- Half of a drone's landing gear: one piece, two legs and the runner between them. Datum: the floor under the craft's centre; x sideways, y along the runner.
- Top: two sockets under the body, on axes through (87.8, ±43.6, 460). They take a 20 mm tube up to 6 mm from those points. The legs' common plane leans outward 13.3 degrees; in it, each leg spreads 18.5 degrees. A level M3 screw crosses each leg squarely, 13.5 mm from its end.
- Bottom: rubber feet, 35 mm long, centred at y = ±122, need straight tube. They hold its axis 15 mm above the floor.
- A folded motor pod, 60 mm wide, hangs between the legs at y = 0, down to 60 mm above the floor.
- Load: 235 N upward on the two feet in a hard landing of the 8 kg craft.
- Outdoors. 600 a year.

One bent tube makes both legs and the runner without a joint near the ground. With the socket axes and floor height given, the legs meet the runner's line at x = 193 mm, y = ±197 mm.

I use 20 x 0.8 mm 6063 tube. Each leg takes 118 N, 131 mm outside its socket: 118 x 131 / 223 mm³ = 69 MPa, well below yield in the T6 state. The screw holes lie near the neutral axis of that bending, so they cost little strength. The tube weighs about 0.17 kg.

The two bends turn 108.5 degrees at 40 mm radius, twice the diameter. With so thin a wall that calls for a mandrel and soft tube, so it is aged to T6 after bending. The runner is straight for 141 mm either side of the middle, just past the feet's outer ends at 139.5. Its top is 25 mm above the floor, 35 mm under the pod. The holes are drilled after bending, in a jig, and the hoop is anodised.

The model, in build123d:

```python
"""Landing hoop. Origin: the middle of the runner, on the tube's axis; y along the runner, z up in the legs' plane, which stands upright here. HOOP_PLACE sets it on the craft, from the floor under its centre."""

import math
from build123d import *

FOLD_Z = 468
PLATE = 2
M3_CLEAR = 3.2
BRACKET_FOOT = -6
DECK_Z = FOLD_Z + BRACKET_FOOT
LEG_D, LEG_WALL, LEG_LEAN, LEG_SPREAD, LEG_BEND_R = 20, 0.8, 13.3, 18.5, 40
SKID_X, SKID_Z, SKID_HALF = 193, 15, 141
LEG_END = -6
LEG_BOLT = -19.5


def sin(angle):
    return math.sin(math.radians(angle))


def cos(angle):
    return math.cos(math.radians(angle))


def tan(angle):
    return math.tan(math.radians(angle))


LEG_CORNER = SKID_HALF + LEG_BEND_R * tan(45 + LEG_SPREAD / 2)
LEG_TILT = math.degrees(math.acos(cos(LEG_LEAN) * cos(LEG_SPREAD)))
CORNERS = [(1, -1), (-1, 1), (1, 1), (-1, -1)]  # signs of x and y at the craft's four legs; this hoop has the first and third
PLATE_UNDER = DECK_Z - PLATE


def leg_point(z, sx=1, sy=1):
    rise = (z - SKID_Z) / cos(LEG_LEAN)
    return Vector(sx * (SKID_X - rise * sin(LEG_LEAN)), sy * (LEG_CORNER - rise * tan(LEG_SPREAD)), z)


def leg_way(sx=1, sy=1):
    return (leg_point(100, sx, sy) - leg_point(0, sx, sy)).normalized()


def leg_outward(sx, sy):
    return Vector(-leg_way(sx, sy).X, -leg_way(sx, sy).Y).normalized()


FLANGE_PLACES = [Plane(leg_point(PLATE_UNDER, *c), leg_outward(*c), (0, 0, 1)).location for c in CORNERS]
FLANGE = Rot(0, LEG_TILT, 0)  # the lower plate's underside, seen from the leg socket
LEG_SOCKET_PLACES = [place * FLANGE.inverse() for place in FLANGE_PLACES]
HOOP_PLACE = Pos(SKID_X, 0, SKID_Z) * Rot(0, -LEG_LEAN, 0)
LEG_STRAIGHT = (leg_point(PLATE_UNDER) - leg_point(SKID_Z)).length + LEG_END - (LEG_CORNER - SKID_HALF)


def hoop_holes():
    return [HOOP_PLACE.inverse() * LEG_SOCKET_PLACES[k] * Pos(0, 0, LEG_BOLT) * Rot(90, 0, 0) for k in (0, 2)]


def hoop_end(side):
    run = LEG_STRAIGHT + LEG_CORNER - SKID_HALF
    return Vector(0, side * (LEG_CORNER - run * sin(LEG_SPREAD)), run * cos(LEG_SPREAD))


with BuildPart() as hoop:
    with BuildLine() as path:
        FilletPolyline(hoop_end(-1), (0, -LEG_CORNER, 0), (0, LEG_CORNER, 0), hoop_end(1), radius=LEG_BEND_R)
    with BuildSketch(Plane(hoop_end(-1), (1, 0, 0), (0, -sin(LEG_SPREAD), -cos(LEG_SPREAD)))):
        Circle(LEG_D / 2)
        Circle(LEG_D / 2 - LEG_WALL, mode=Mode.SUBTRACT)
    sweep(path=path.wire())
    with Locations(*hoop_holes()):
        Cylinder(M3_CLEAR / 2, LEG_D + 2, mode=Mode.SUBTRACT)

result = hoop.part
```
